The electronics box of our field rover breathes through two foam filters, one on its rear wall and one under its floor. Each needs a cover that keeps rain off, presses the foam down and comes off by hand for cleaning, without tools.

The foam lies on a square seat, 44 × 44 mm with 3 mm corners, which stands 11 mm out from the wall; the wall is zero. The foam is 44 mm square and 5 mm thick, and wants to be pressed to 3.5 mm. Air passes through a 36 mm bore. On two opposite sides the seat has a groove 14 mm wide and 0.8 mm deep, which begins 1.5 mm from the wall and whose outer edge is 5 mm from the wall and slopes at 45°. In the middle of a third side, the one that faces down on the rear wall, a key 4 mm wide stands out by 1.8 mm, up to 5.5 mm from the wall. 40 a year.

A cover that snaps on needs springy arms, and the louvres need undercuts. Sintered PA12 gives both without support.

The face starts 14.5 mm from the wall, which presses the foam to 3.5 mm. It is 4 mm thick, with seven louvres sloping at 45°. They shift by 4 mm over gaps of 3.2 mm, so nothing that comes square to the face can fly straight through. Spray that rises at about 45° from the key's side can, and is left to the foam. They slope toward the key's side, and the key's notch lets the cap go on only that way round. The notch also drains it.

The skirt has 0.3 mm of play and a 1.5 mm wall. Slits free a 12 mm wide arm on each grooved side, with a barb that hooks in by 0.6 mm. Over about 10 mm of arm that bends the nylon by some 1.3%. The barb's back slopes at 45°, so a pull releases it, by estimate at about 40 N. The face stands out 2 mm on both sides for the fingers.

The model, in CadQuery:

```python
"""Filter cap. Snaps over a port, from whose wall z counts, and presses the filter on its seat. Its louvres shed rain toward +y."""

import cadquery as cq

PORT_W = 44
PORT_H = 11
PORT_R = 3
PORT_BORE = 36
PORT_KEY_W = 4
FILTER_FITTED = 3.5
FILTER_CAP_WALL, FILTER_CAP_PLAY, FILTER_CAP_LIFT, FILTER_CAP_GRIP = 1.5, 0.3, 2.5, 2
LOUVRES, LOUVRE_PITCH, LOUVRE_GAP, LOUVRE_T = 7, 5, 3.2, 4  # they slope at 45 deg
ARM_W, ARM_SLIT, BARB, BARB_Z = 12, 1, 0.6, 5  # the cap's two catches, and where they bear; it pulls off with about 40 N
ON_FLOOR = (True, True, False)

room, floor = PORT_W + 2 * FILTER_CAP_PLAY, PORT_H + FILTER_FITTED
outside, tip = room + 2 * FILTER_CAP_WALL, PORT_W / 2 - BARB

# the face stands out at both sides, for the fingers
face = (
    cq.Workplane("XY", origin=(0, 0, floor))
    .box(outside + 2 * FILTER_CAP_GRIP, outside, LOUVRE_T, centered=ON_FLOOR)
    .edges("|Z").fillet(PORT_R + FILTER_CAP_PLAY + FILTER_CAP_WALL)
    .faces(">Z").edges().chamfer(1)
)
gaps = cq.Workplane("YZ")
for i in range(LOUVRES):
    y = (i - (LOUVRES - 1) / 2) * LOUVRE_PITCH - LOUVRE_T / 2
    gaps = gaps.polyline([
        (y - LOUVRE_GAP / 2, floor),
        (y + LOUVRE_GAP / 2, floor),
        (y + LOUVRE_T + LOUVRE_GAP / 2, floor + LOUVRE_T),
        (y + LOUVRE_T - LOUVRE_GAP / 2, floor + LOUVRE_T),
    ]).close()
face = face.cut(gaps.extrude(PORT_BORE / 2, both=True))

# the skirt, slit into an arm at each side
skirt_plane = cq.Workplane("XY", origin=(0, 0, FILTER_CAP_LIFT))
skirt_h = floor - FILTER_CAP_LIFT
inside = (
    skirt_plane.box(room, room, skirt_h, centered=ON_FLOOR)
    .edges("|Z").fillet(PORT_R + FILTER_CAP_PLAY)
)
slits = (
    skirt_plane.rarray(1, ARM_W + ARM_SLIT, 1, 2)
    .rect(2 * outside, ARM_SLIT)
    .extrude(skirt_h)
)
skirt = (
    skirt_plane.box(outside, outside, skirt_h, centered=ON_FLOOR)
    .edges("|Z").fillet(PORT_R + FILTER_CAP_PLAY + FILTER_CAP_WALL)
    .cut(inside)
    .cut(slits)
)

# barbs, with a lead-in of 30 deg and a back of 45
barb = (
    cq.Workplane("XZ")
    .polyline([
        (room / 2, FILTER_CAP_LIFT),
        (room / 2, BARB_Z + FILTER_CAP_PLAY),
        (tip, BARB_Z - BARB),
        (tip, BARB_Z - BARB - 0.3),
    ])
    .close()
    .extrude(ARM_W / 2, both=True)
)

# the key's notch, which also drains the cap
notch = cq.Workplane("XY", origin=(0, room / 2, 0)).box(
    PORT_KEY_W + 2 * FILTER_CAP_PLAY, 3 * FILTER_CAP_WALL, floor, centered=ON_FLOOR
)

result = face.union(skirt).union(barb).union(barb.mirror("YZ")).cut(notch)
```
